Please design the lid over the upper part of an instrument's electronics cabinet. A service technician takes it off to reach the power supply. The whole instrument is carried by two people, so grams count.

The cabinet is 142 mm wide over its side panels, which end 304 mm above the deck. The top is to be at 389 mm. Measured from the rear, the lid covers x = 0 to 430 mm.

Inside each side panel a steel strip rises 16 mm past the joint, its outer face 69 mm from the cabinet's middle. It has M4 nuts at x = 36, 221 and 406 mm, 8 mm above the joint. The rear panel and a lip on the front cover, both 137.4 mm wide and reaching up to 386.4 mm, fit inside the lid.

The side towards the sample bed carries two posts on M5 screws, at x = 52 and 404 mm and 362 mm up. The lid needs its own earth connection. It must match the white panels below and is wiped with 70% ethanol. Yearly need: 300.

A lid that fits over parts at both ends can be a plain channel: a top and two sides, with two bends and nothing to weld. The rear panel and the front cover's lip close its ends.

The strips stand 69 mm from the middle and the outside is at 71 mm, so the sheet is 2 mm. In 5052-H32 the lid weighs about 0.7 kg; in steel it would be 2 kg. It is laser-cut, folded with a 2 mm inside radius and powder-coated.

The sides come down 84.4 mm. That stops them 0.6 mm above the lower panels, so paint and small errors in folding do not make the edges touch. Inside, the 138 mm width leaves 0.3 mm on each side of the rear panel and the lip.

Six 4.5 mm holes take M4 screws from outside, so the lid lifts straight up once they are out. The bed side also has two 5.5 mm holes for the posts and a 4 mm hole for a pressed-in earth stud, because a painted joint cannot be trusted to conduct.

The model, in FreeCAD:

```python
"""Top cover. The origin is the middle of its upper face's rear edge, 389 mm above the deck; +y points to the sample bed."""

import math
import FreeCAD as App
import Part
from FreeCAD import Vector

X, Y, Z = Vector(1, 0, 0), Vector(0, 1, 0), Vector(0, 0, 1)
BOTH = (-1, 1)
CLEAR = {4: 4.5, 5: 5.5}
SHEET = 2
SEAM_GAP = 0.6
CAB_L, CAB_W, CAB_H, SEAM = 430, 142, 389, 304
SIDE, INSIDE = CAB_W / 2, CAB_W / 2 - SHEET


def hole(d, x, s, z):
    """A hole through the flange on side s, its height z measured from the deck."""
    return Part.makeCylinder(d / 2, SHEET, Vector(x, s * INSIDE, z - CAB_H), Y * s)


def flange(corner, out, up, width, leg, t=SHEET):
    """A right-angled bend of inside radius t and its leg; corner is the middle of the outer mould line."""
    axis = out.cross(up)

    def at(a, b):
        return corner + out * a + up * b - axis * (width / 2)

    def middle(r):
        return at(-2 * t + r * math.sqrt(0.5), 2 * t - r * math.sqrt(0.5))

    profile = Part.Wire([
        Part.Arc(at(-2 * t, 0), middle(2 * t), at(0, 2 * t)).toShape(),
        Part.LineSegment(at(0, 2 * t), at(0, leg)).toShape(),
        Part.LineSegment(at(0, leg), at(-t, leg)).toShape(),
        Part.LineSegment(at(-t, leg), at(-t, 2 * t)).toShape(),
        Part.Arc(at(-t, 2 * t), middle(t), at(-2 * t, t)).toShape(),
        Part.LineSegment(at(-2 * t, t), at(-2 * t, 0)).toShape(),
    ])
    return Part.Face(profile).extrude(axis * width)


top_w = CAB_W - 4 * SHEET
part = Part.makeBox(CAB_L, top_w, SHEET, Vector(0, -top_w / 2, -SHEET))
part = part.multiFuse([flange(Vector(CAB_L / 2, s * SIDE, 0), Y * s, -Z, CAB_L, CAB_H - SEAM - SEAM_GAP) for s in BOTH])
part = part.removeSplitter()

cover_screws = [hole(CLEAR[4], 36 + 185 * k, s, SEAM + 8) for s in BOTH for k in range(3)]
stud_screws = [hole(CLEAR[5], x, 1, 362) for x in (52, 404)]
earth_stud = hole(4, 186, 1, 338)
part = part.cut(cover_screws + stud_screws + [earth_stud])

result = part
Part.show(result)
```
